- Anchors the upper eye of a suspension damper under a robot's deck, one on each side.
- Datum: the deck's underside, and the upright face against which the damper's pin is tightened.
- Pin: shoulder screw 8 x 16 with an M6 thread 11 long. Its axis is 20 mm below the deck, square to the face. The damper's centre line is 8 mm out from the face.
- Deck: 4 mm steel with two 5.5 mm holes, 20 mm behind the face and 14 mm apart. M5 x 10 screws come from above, and nobody can reach a nut underneath.
- Load: a sill at full speed moves the damper at 450 mm/s. At 1.5 N·s/mm that pushes up with 675 N. On the way down it pulls with up to 400 N, when one wheel alone drops off a sill.
- 6,000 a year.

An angle is enough here: a foot under the deck and a leg for the pin. It is 5 mm S235, 30 mm wide, laser cut, bent once with a 5 mm inside radius, tapped and zinc plated.

All three holes are threaded because no nut can be reached. The 5 mm sheet gives the M5 screws a full diameter of thread.

The damper pushes 10.5 mm from the middle of the leg, so 675 N bends it with 7.1 N·m. Across the pin's hole, 24 mm of width remain, with a section modulus of 100 mm³. That gives 71 MPa. The downward pull acts 28 mm from the foot's screws, so 400 N bends the foot with 11.2 N·m, about 135 MPa, still well below the yield of S235.

The lug is symmetrical about its middle, so the same piece, turned round, serves both sides.

The model, in CadQuery:

```python
"""Damper lug. Hangs under the deck at z = 0; the damper's pin bears on its face at x = 0."""

import cadquery as cq

DAMPER_DROP = 20
DAMPER_PIN_THREAD = 6
LUG_T, LUG_W, LUG_FOOT, LUG_HOLE = 5, 30, 34, (20, 7)

LUG_HOLES = [(-LUG_HOLE[0], -LUG_HOLE[1]), (-LUG_HOLE[0], LUG_HOLE[1])]
LUG_PIN_SEAT = (0, -DAMPER_DROP)  # y, z

t = LUG_T
lug = (
    cq.Workplane("XZ")
    .polyline([
        (-LUG_FOOT, 0),
        (0, 0),
        (0, -DAMPER_DROP - 10),
        (-t, -DAMPER_DROP - 10),
        (-t, -t),
        (-LUG_FOOT, -t),
    ])
    .close()
    .extrude(LUG_W / 2, both=True)
)

# The bend: inside radius t, outside radius 2 * t
lug = lug.edges(cq.selectors.NearestToPointSelector((-t, 0, -t))).fillet(t)
lug = lug.edges(cq.selectors.NearestToPointSelector((0, 0, 0))).fillet(2 * t)

lug = lug.cut(cq.Workplane("XY").pushPoints(LUG_HOLES).circle(2.5).extrude(t, both=True))
lug = lug.cut(
    cq.Workplane("YZ").pushPoints([LUG_PIN_SEAT]).circle(DAMPER_PIN_THREAD / 2).extrude(t, both=True)
)

result = lug
```
